- Joins a bought castor to the tail of a suspension arm on a cart robot.
- Above it: the arm, a 12.7 mm aluminium plate standing on edge along the seat's centre line. It lies on the seat from one end to 25 past the middle, and leaves the last 18 free. A tab on the arm, 30 long and 5 deep, points down at the seat's middle. The two are welded.
- Below it: the castor's top plate, 77 long (along the arm) x 67 wide, with four M8 bolts at 61.5 x 51.5 about the same middle. Bolt heads are on top and need a key.
- Load: 300 N standing, up to 900 N upward over a floor joint. The castor's wheel stands 30 mm off its swivel axis, in any direction.
- Dry indoor floor; 100 a year.

A flat plate does this job, so it is laser-cut from 6.35 mm 6061, the arm's own alloy, and anodised with the arm after welding.

The worst case is 900 N with the wheel swivelled to one side. The two bolts there push up with 450 + 900 x 30/51.5 = 974 N, 19.4 mm out from the arm's face. That is 18.9 N m. The arm lies on 68 of the seat's 86 mm. Less the tab's slot, 37.8 x 6.35 of section is left there, which gives 74 MPa. Metal softened by the weld yields at about 105 MPa, so it holds.

The outline is 86 x 76 with 8 mm corners, which leaves 7.7 mm of metal outside each 9 mm bolt hole. A slot of 30.2 x 12.9 takes the arm's tab with 0.2 play and sets the seat square before welding. The tab is 5 deep in a 6.35 plate, so it can't stand proud and hold the castor off. Between bolt head and arm, 12.9 mm stays free for the weld.

The model, in build123d:

```python
"""Castor seat."""

from build123d import *

T_BAR = 6.35
T_BLOCK = 12.7
CLEAR = {3: 3.4, 4: 4.5, 5: 5.5, 6: 6.6, 8: 9.0}
TAB_PLAY = 0.2
SIDES = (-1, 1)
CASTOR_HX = 61.5
CASTOR_HY = 51.5
SEAT, SEAT_TAB = (76, 86), (30, 5)  # plate under the arm's tail, and the arm's tab in it


def rect(u0, u1, v0, v1, r=0):
    """A rectangle between its edges, with round corners."""
    with BuildSketch() as outline:
        with Locations(((u0 + u1) / 2, (v0 + v1) / 2)):
            RectangleRounded(abs(u1 - u0), abs(v1 - v0), r) if r else Rectangle(abs(u1 - u0), abs(v1 - v0))
    return outline.sketch


def centred(w, h, r=0, at=(0, 0)):
    return rect(at[0] - w / 2, at[0] + w / 2, at[1] - h / 2, at[1] + h / 2, r)


def rounds(spots, d):
    with BuildSketch() as outline:
        with Locations(*spots):
            Circle(d / 2)
    return outline.sketch


def along(axis, sketch, start, end, mode=Mode.ADD):
    """Extrudes a sketch from start to end along x (drawn in y, z), y (drawn in x, z) or z (drawn in x, y)."""
    start, end = sorted((start, end))
    plane, way = {"x": (Plane.YZ.offset(start), (1, 0, 0)), "y": (Plane.XZ.offset(-start), (0, 1, 0)), "z": (Plane.XY.offset(start), (0, 0, 1))}[axis]
    extrude(plane * sketch, amount=end - start, dir=way, mode=mode)


def cut(axis, sketch, start=-2000, end=2000):
    along(axis, sketch, start, end, Mode.SUBTRACT)


def holes(axis, spots, d, start=-2000, end=2000):
    cut(axis, rounds(spots, d), start, end)


def grid(du, dv, middle=(0, 0)):
    return [(middle[0] + a * du / 2, middle[1] + b * dv / 2) for a in SIDES for b in SIDES]


CASTOR_HOLES = grid(CASTOR_HY, CASTOR_HX)

with BuildPart() as seat:
    along("z", centred(*SEAT, 8), 0, T_BAR)
    cut("z", centred(T_BLOCK + TAB_PLAY, SEAT_TAB[0] + TAB_PLAY))
    holes("z", CASTOR_HOLES, CLEAR[8])

result = seat.part
```
